- Connects a robot's tilting head to its shaft, one at each end.
- The shaft's axis is the datum, in mm.
- Shaft: 6 in diameter, alloy steel, with a flat 1 deep that faces away from the screen.
- Head plate: its rear face lies 20 in front of the axis. It has two 3.4 holes, 17 apart, one 8.5 above the axis and one 8.5 below.
- Room: 12 along the shaft, and 12 behind the axis.
- The head must have no play that shows as a shaking screen.
- Load: a push on the screen gives 6 N m about the shaft, and one end may carry all of it.
- Anything that has to be tightened on the shaft must be reachable from the rear.
- 4,000 a year.

The hub is a small block between a shaft and a plate, so it is sawn from cold-drawn flat bar of steel C45, 10 × 25 mm. Only the foot is faced. Its threads are made in the same set-up, and the other holes in a jig. Then it is blackened and oiled against rust, which hardly changes the bore. It weighs 55 g; in aluminium it would be 19 g.

It reaches 20 mm forward to the plate and 10 mm behind the axis. The bore is broached with a flat to match the shaft, so torque passes by shape rather than by friction. At 6 N m the loaded half of the flat, 10 mm long less the set screw's hole, averages about 240 MPa, and its edge sees nearly twice that, about 430 MPa. Aluminium 6061-T6 yields at about 276 MPa: the edge would give, and even with the whole half yielding the flat would hold only about 5.4 N m, a tenth short of the load. The cold-drawn C45 yields at about 500 MPa, above the edge's stress, and with the whole half yielding the flat would hold about 9.8 N m. The flat's play lets the edge bear first, so that still needs a test.

The flat has 0.03 mm of play. An M4 set screw from the rear presses on it and takes that up, which keeps the screen steady.

Two M3 threads in the foot hold the plate. The 25 mm foot gives the far screw a 21 mm lever: 6 N m pulls it with under 300 N.

The model, in OpenSCAD:

```openscad
// Head hub, of cold-drawn steel C45. The origin is on the shaft's axis; x runs along the shaft, y up and z to the rear.

$fn = 96;

SIDES = [1, -1];
SHAFT_D = 6;
FLAT = 1;
FLAT_PLAY = 0.03;
HUB_W = 25;
HUB_T = 10;
HUB_TOP = 10;
HUB_PITCH = 17;
HEAD_PIVOT = [-22, 42];
BRACKET_Z = 20;
BRACKET_T = 2;

HUB_FOOT = BRACKET_Z + BRACKET_T - HEAD_PIVOT[1];

// A blind hole with the drill's point, and its thread.
module drilled(d, depth, tap, tap_depth) {
    rotate_extrude()
        polygon([
            [0, -1],
            [tap / 2, -1],
            [tap / 2, tap_depth],
            [d / 2, tap_depth],
            [d / 2, depth],
            [0, depth + 0.3 * d]
        ]);
}

// The section of a bore that takes a shaft with a flat on +x. The flat carries the torque, a set screw takes up the play.
module flatted(d, flat) {
    difference() {
        circle(d = d);
        translate([d - flat + FLAT_PLAY, 0])
            square(d, center = true);
    }
}

difference() {
    translate([-HUB_T / 2, -HUB_W / 2, HUB_FOOT])
        cube([HUB_T, HUB_W, HUB_TOP - HUB_FOOT]);

    rotate([0, -90, 0])
        linear_extrude(2 * HUB_T, center = true)
            flatted(SHAFT_D, FLAT);

    cylinder(d = 4, h = 20); // M4 for the set screw

    for (s = SIDES)
        translate([0, s * HUB_PITCH / 2, HUB_FOOT])
            drilled(2.5, 10.5, 3, 8);
}
```
